Crackers fall from a moving chute into a waiting pocket. The pocket's back and its sliding floor exist; the other three sides are to be designed. Datum: middle of the gripper behind the pocket, x toward the pocket, z up.

- Crackers: 48 mm across, up to 0.2 kg in all, falling about 60 mm.
- Back plate: front face at x 15, 2 mm thick, with upright slots 2.2 × 14.2 mm at y ±30, z 17. The joint is permanent.
- Two guide strips, 4 mm thick, will be fixed inside the side walls and must leave 50 mm between them.
- Floor: top at z −20, sliding sideways; leave 1 mm.
- The chute comes down to z 38; stay below z 30.
- The stack may arrive a few millimetres off along x, and must settle near the middle.
- Jam load: 150 N down on the rim.
- Food contact. 10 a year.

Three sides from one strip of sheet need only two folds and leave no front seams to clean. The box is 2 mm stainless 304, laser cut and folded at a 2 mm inner radius.

The guide strips set the width: 50 + 2 × 4 = 58 mm inside, so 62 mm outside. The walls stand from z −19 to z 29, which leaves the 1 mm over the floor. Each side wall ends in a tab 14 mm high that enters the back plate's slot and is welded there.

The end wall leans 10° inward toward the floor. Inside, the pocket is 65 mm long at the mouth and about 56 mm at the bottom. A 48 mm cracker that arrives off its place is led back as it falls.

A jam on the front of the rim acts 65 mm from the back plate, which makes 150 × 0.065 = 9.8 N m. Even if the two tabs carried it alone, 2 × 2 × 14²/6 = 131 mm³ gives 75 MPa.

The part in OpenSCAD (millimetres):

```openscad
// Box. The sloping end wall lies in the plane x = 0, and hangs from z = 0.

$fn = 96;

SHEET = 2;
GRIP_X = [-16.5, 13];
SHUTTER_FLOOR = -22;
SHUTTER_PLAY = 1;
POCKET_W = 62;
POCKET_Z = [SHUTTER_FLOOR + SHEET + SHUTTER_PLAY, 29];
POCKET_TAB = [17, 14];
BOX_X = 82;
BOX_SLOPE = 10;
eps = 0.01;

// The point so far from start in that direction, and so far to the left of it.
function along(start, angle, length, aside = 0) =
    start + length * [cos(angle), sin(angle)] + aside * [-sin(angle), cos(angle)];

y = (POCKET_W - SHEET) / 2;
high = POCKET_Z[1] - POCKET_Z[0];
reach = BOX_X - GRIP_X[1] - SHEET;
root = -2.5 * SHEET;
top = root * tan(BOX_SLOPE);
bottom = -high / cos(BOX_SLOPE);

function level(back, down) = along([0, 0], BOX_SLOPE, -back, -down);

// The area whose corners are the centres of the bends.
module bend_centres() {
    translate([4 * root, -y + 1.5 * SHEET])
        square([-4 * root - 2 * SHEET, 2 * y - 3 * SHEET]);
}

// The section of the folded end wall, with its two short returns.
module folded() {
    difference() {
        offset(r = 2 * SHEET) bend_centres();
        offset(r = SHEET) bend_centres();
        translate([6 * root, -y - SHEET])
            square([-5 * root, 2 * (y + SHEET)]);
    }
}

// A side wall with its tab, seen from the side.
module side_wall() {
    polygon([
        [root, top], level(reach, 0), level(reach, high), level(20, high),
        [root, bottom], [root + eps, bottom], [root + eps, top]
    ]);
    translate(level(reach, POCKET_Z[1] - POCKET_TAB[0]))
        rotate(BOX_SLOPE)
            square([2 * SHEET, POCKET_TAB[1]], center = true);
}

union() {
    translate([0, 0, bottom])
        linear_extrude(height = top - bottom)
            folded();
    for (side = [-y, y])
        translate([0, side + SHEET / 2, 0])
            rotate([90, 0, 0])
                linear_extrude(height = SHEET)
                    side_wall();
}
```
